A cable chain, 90 mm wide and about 3.4 kg a metre, lies round a hanging robot on two rails that turn with it. This job is the outer rail.

Datum is the swing axis and the ceiling face, z downward. The chain's middle runs at radius 385 mm. The foot of its end link stands between the rails, from radius 365 to 401. Eight flat brackets carry the rail; their upper faces are at z = 262, and they stand at 5, 45, 90, 135, 182.5, 225, 270 and 303°. The chain lies on the side away from them.

The robot's arm swings up through the ring, so it must be open from y = −89 to y = −220 on the +x side. Fitters will hold on to the free ends, so allow 100 N there. The chain must slide over the rail without catching. We need 400 a year.

The rail has to clear the end link's foot at 401 and stay under the chain, which ends at 430. A round rod of 10 mm on a radius of 410 leaves 4 mm to the foot and sits 20 mm inside the chain's edge. A round section gives the chain no corner to catch on along the rail. If the two free ends were cut square, their sharp edges could catch the chain and cut a fitter's hand, so both are rounded to a radius of 3 mm before the rail is welded in.

The rod is rolled to an arc of 340°, which leaves the 131 mm opening. It lies at z = 257, so it touches all eight brackets and can be welded to each.

The longest free end runs 176 mm past the bracket at 303°. A hand's 100 N bends it with 17.6 N m, or 179 MPa in a 10 mm rod. An 8 mm rod would see 350 MPa, right at the yield of S355. The chain itself adds only a few MPa. The rail is powder-coated after welding.

The part in build123d (millimetres):

```python
"""Outer rail. Drawn starting on the +x axis; in its place on the robot it is turned by -12.5 degrees about z, so that it starts at y = -89."""

import math
from build123d import *

DECK = 262
BASKET_ROD = 10
END_ROUND = 3  # on both free ends, for the chain and for fitters' hands
BASKET_RAILS = {"Inner rail": (355, DECK - 5), "Outer rail": (410, DECK - 5), "Side rail": (440, 212)}
BASKET_SLOTS = {"Inner rail": (-89, -220), "Outer rail": (-89, -220), "Side rail": (-89, -335)}  # the side rail also lets the feeder's hoses pass


def rail_arc(name):
    """Where a rail starts on the frame, and how far it goes round."""
    start, end = (math.degrees(math.asin(y / BASKET_RAILS[name][0])) for y in BASKET_SLOTS[name])
    return start, round(360 + end - start, 1)


name = "Outer rail"

with BuildPart() as part:
    with BuildSketch(Plane.XZ), Locations(BASKET_RAILS[name]):
        Circle(BASKET_ROD / 2)
    revolve(axis=Axis.Z, revolution_arc=rail_arc(name)[1])
    fillet(part.faces().filter_by(GeomType.PLANE).edges(), END_ROUND)

result = part.part
```
